- Moving half of a sprung end stop on a turning column. It meets a screw head on a fixed disc, from either side.
- Datum: column axis and the disc's top face, z = 0.
- The screw head is 16 mm across and 10 mm high, on a radius of 115 mm.
- The column is 140 mm across and starts at z = 3 mm.
- This part sits under a sliding steel block whose underside is at z = 13. The block spans radii 78.5 to 118.5 mm and is 20 mm wide. It moves 8 mm sideways each way against springs. It hangs on a round pin at z = 36 mm, which runs the way it slides, and can tip slightly about it.
- Peak force from the screw: 3.5 kN.
- Lose as little of the full turn as possible.
- 60 a year.

The width at the screw's circle costs turning range, so the lug is a flat wedge that comes nearly to a point there. Its flanks lean 30 degrees and would meet at a radius of 115 mm; the nose is cut off at 3 mm wide. With the 16 mm screw head this loses 9.4 degrees of the turn. A straight bar as wide as the block would lose 18.

The root is 52 mm wide and ends at 70.5 mm, which leaves 0.5 mm to the column at rest. In a hard stop that gap closes: the sloping flank turns the 3.5 kN into 3.5 × tan 30° = 2 kN toward the column, the block tips on its pin, and the root rubs along the column. The column is solid steel at that height and takes the push. Round the root's edges to 1 mm and grease them, so that it does not tear the column. It will still mark it: the tipped root bears on one spot of its lower edge, and at three times the yield of S355 the 2 kN need 2000 / (3 × 355) = 1.9 mm². The rounded edge finds that less than 0.1 mm deep, which does the solid column no harm. Keep the spot greased, as the paint wears off there.

It is laser-cut from 10 mm S355 and welded under the block. That fills the height from z = 3 to 13, clears the disc by 3 mm and overlaps the screw head by 7. The force enters directly below the block, so the lug hardly bends.

The part in CadQuery (millimetres):

```python
"""Stop lug. A flat wedge under the sliding block, pointing along x from the column's axis; its flanks would meet on the screw's circle.

z = 0 is the lug's underside, which lies 3 mm above the disc.
"""

from math import radians, tan
import cadquery as cq

COLUMN_D = 140
SLEW_PEG_R = 115
STOP_LUG_W = 52
STOP_LUG_FLANK = 30
STOP_LUG_T = 10
BUFFER_PLAY = 0.5

half = [(max(SLEW_PEG_R - y / tan(radians(STOP_LUG_FLANK)), COLUMN_D / 2 + BUFFER_PLAY), y) for y in (STOP_LUG_W / 2, 1.5)]

result = (
    cq.Workplane("XY")
    .polyline([(x, -y) for x, y in half] + half[::-1])
    .close()
    .extrude(STOP_LUG_T)
)
```
